A pipette meters by the air this part displaces: 50.9 µL for each 0.635 mm of travel, within 0.4%. It slides through a fixed, greased O-ring, 10 × 1.5 mm in a 12.78 mm recess, which may drag with 3 N; heights are from that ring's mid-plane. A 3 mm steel rod, knurled over its last 6 mm, carries the piston and ends at −1.35 mm at rest, from where it moves 0.64 mm up and 15.7 mm down in a 10.5 mm bore that narrows by 0.38 mm per mm below −17.9 mm, while a fixed spring cup, 7.0 to 7.3 mm across, hangs round the rod from a flange at 20 mm down to 5.95 mm; sample vapour and splashes reach the piston, it is autoclaved at 121 °C for 20 minutes, and 30,000 are made a year.

The diameter sets the volume: 50.9 / 0.635 = 80.2 mm², which is 10.1 mm. An error of 0.02 mm changes the area by 2 × 0.02 / 10.1 = 0.4%, the whole allowance. The piston is therefore moulded, then fine-turned outside to ±0.02 mm, which also removes draft from the sealing face. PVDF bears the autoclave and the vapour.

At 10.1 mm the ring has a gap of (12.78 − 10.1) / 2 = 1.34 mm, an 11% squeeze that keeps drag low. The length is 21 mm. At the bottom of the stroke the upper edge is still 1.7 mm above the ring, and at the top the lower chamfer stays just below it. That chamfer leads the piston into the ring.

Inside it is a cup, 7.5 to 7.9 mm wide, which clears the spring cup by about 0.3 mm a side. Walls of 1.1 to 1.3 mm and a 1.5 mm floor shrink evenly. A central boss takes 6 mm of the rod in a 2.92 mm hole, and stops 1.3 mm below the spring cup at rest. It grips about 5 mm of that, as the hole's lead-in and the rod's end chamfer take 0.5 mm each.

The model, in FreeCAD:

```python
"""Piston. Moulded, then fine-turned outside: its diameter meters the volume.

Height 0 is the piston's underside, which at rest lies 2.85 mm below the O-ring's mid-plane.
"""

import FreeCAD as App
import Part
from FreeCAD import Vector

TIGHT = 0.08
PISTON_D = 10.1
PISTON_L = 21
PISTON_FLOOR = 1.5
ROD_D = 3
ROD_SEAT = 6


def outline(points):
    """A face through the points, on XZ (radius, height) of a round piece."""
    corners = [Vector(u, 0, v) for u, v in points]
    return Part.Face(Part.makePolygon(corners + corners[:1]))


r, seat, boss = PISTON_D / 2, (ROD_D - TIGHT) / 2, PISTON_FLOOR + ROD_SEAT
piston = outline([(0, 0), (r - 0.4, 0), (r, 0.9), (r, PISTON_L), (r - 1.1, PISTON_L), (r - 1.3, PISTON_FLOOR),
                  (seat + 1.1, PISTON_FLOOR), (seat + 1, boss), (seat + 0.3, boss), (seat, boss - 0.5),
                  (seat, PISTON_FLOOR), (0, PISTON_FLOOR)]).revolve(Vector(0, 0, 0), Vector(0, 0, 1), 360)

# The floor's two corners, at the wall and at the boss
corners = [e for e in piston.Edges
           if isinstance(e.Curve, Part.Circle)
           and abs(e.CenterOfMass.z - PISTON_FLOOR) < 1e-4
           and e.Curve.Radius > seat + 1]
piston = piston.makeFillet(0.4, corners)

result = piston
Part.show(result)
```
